A small servo case is split into layers, and two of its joints need a removable seal against rain.

1. The joint faces are 35.5 x 15 mm and close hard, metal or plastic face to face.
2. One face has a groove 0.9 wide and 0.85 deep, its outer edge 0.4 in from the case's edge. In the upper joint eight round ribs, each 0.5 long, stand 0.13 into the groove from its inner wall: at X ±10 on the long sides and at Y ±2 on the short ones.
3. At each corner the groove turns inward round a screw at X ±16.2, Y ±5.95 from the centre, its straight runs lying between 1.25 and 2.15 from the screw's axis. The bends have centreline radii of 0.9 and, round the screw, 1.25.
4. The opposite face gives a flat land up to 1.2 in from the edge, and round each screw up to 2.05 from its axis. In the upper joint the room for a gear cuts the land to 1.05 at X 6, over 2.8 mm of each long side.
5. The seal must stay in its groove when the layer is turned over during assembly.
6. Grease and light splashes; the case is reopened for repair.
7. 100,000 a year.

With bends of only 0.9 radius, a stretched round cord would pull out of the corners. The gasket is therefore moulded in NBR to the groove's own path; NBR also stands the grease.

The section is 0.7 wide and 1.05 high. Closing the joint presses it to 0.85, a squeeze of 19%. Rubber does not shrink in volume, so it needs room sideways: with 0.22 bevels on its edges the section is 0.64 mm², 83% of the groove's 0.765 mm². At the upper joint's ribs the groove is only 0.77 wide and the gasket fills 98% of it, but a rib is so short that the rubber can also move along the groove. At 0.7 wide the gasket lies on the land, from 0.5 to 1.2 in, except beside the gear at X 6, where up to 0.15 of its width overhangs. The flat between its bevels, 0.72 to 0.98 in, still lies wholly on the land there.

A gasket narrower than its groove would fall out when turned over. Eight round pips, four along each long side, are 0.96 across and grip the groove's walls by 0.03 a side. They are only 0.4 high, so they add little rubber to the squeeze.

The part in CadQuery (millimetres):

```python
"""Case ring."""

import cadquery as cq

CASE_L = 35.5
CASE_W = 15
FIT = 0.1  # from a corner block's inner face to the groove's inner wall
CRUSH = 0.03
BLOCK = 2.05  # from a screw to the inner faces of its corner block
GROOVE_RIM = 0.4
GROOVE_W = 0.9
GROOVE_BEND = 0.9
GASKET_W, GASKET_H, GASKET_BEVEL = 0.7, 1.05, 0.22
PIP_PITCH, PIP_H = 8, 0.4  # four pips a side grip the groove's walls, so that a gasket stays in when it is turned over
SCREW_INSET = 1.55
SCREW_X, SCREW_Y = CASE_L / 2 - SCREW_INSET, CASE_W / 2 - SCREW_INSET


def room(height, wall, boss_r, corner_r=0.4):
    """The inside of a layer: walls all round, and a block in each corner for its screw."""
    x, y, block_x, block_y = CASE_L / 2 - wall, CASE_W / 2 - wall, SCREW_X - boss_r, SCREW_Y - boss_r
    block_r = min(boss_r - 0.45, x - block_x - corner_r - 0.2)
    along = cq.Workplane("XY").box(2 * x, 2 * block_y, height).edges("|Z").fillet(corner_r)
    across = cq.Workplane("XY").box(2 * block_x, 2 * y, height).edges("|Z").fillet(corner_r)
    block_corners = cq.selectors.BoxSelector(
        (-block_x - 0.1, -block_y - 0.1, -height), (block_x + 0.1, block_y + 0.1, height)
    )
    return along.union(across).edges("|Z").edges(block_corners).fillet(block_r)


def seal_room(height, inward=0.0):
    """The room within the middle of a seal groove, or within a line beside it."""
    return room(
        height,
        GROOVE_RIM + GROOVE_W / 2 + inward,
        BLOCK + FIT - GROOVE_W / 2 + inward,
        max(GROOVE_BEND - inward, 0.4),
    )


def make_case_ring():
    """A gasket moulded to the shape of its groove; z = 0 is its middle."""
    gasket = (
        seal_room(GASKET_H, -GASKET_W / 2)
        .cut(seal_room(GASKET_H, GASKET_W / 2))
        .faces("|Z")
        .edges()
        .chamfer(GASKET_BEVEL)
    )
    pips = (
        cq.Workplane("XY")
        .rarray(PIP_PITCH, CASE_W - 2 * GROOVE_RIM - GROOVE_W, 4, 2)
        .circle(GROOVE_W / 2 + CRUSH)
        .extrude(PIP_H / 2, both=True)
    )
    return gasket.union(pips)


result = make_case_ring()
```
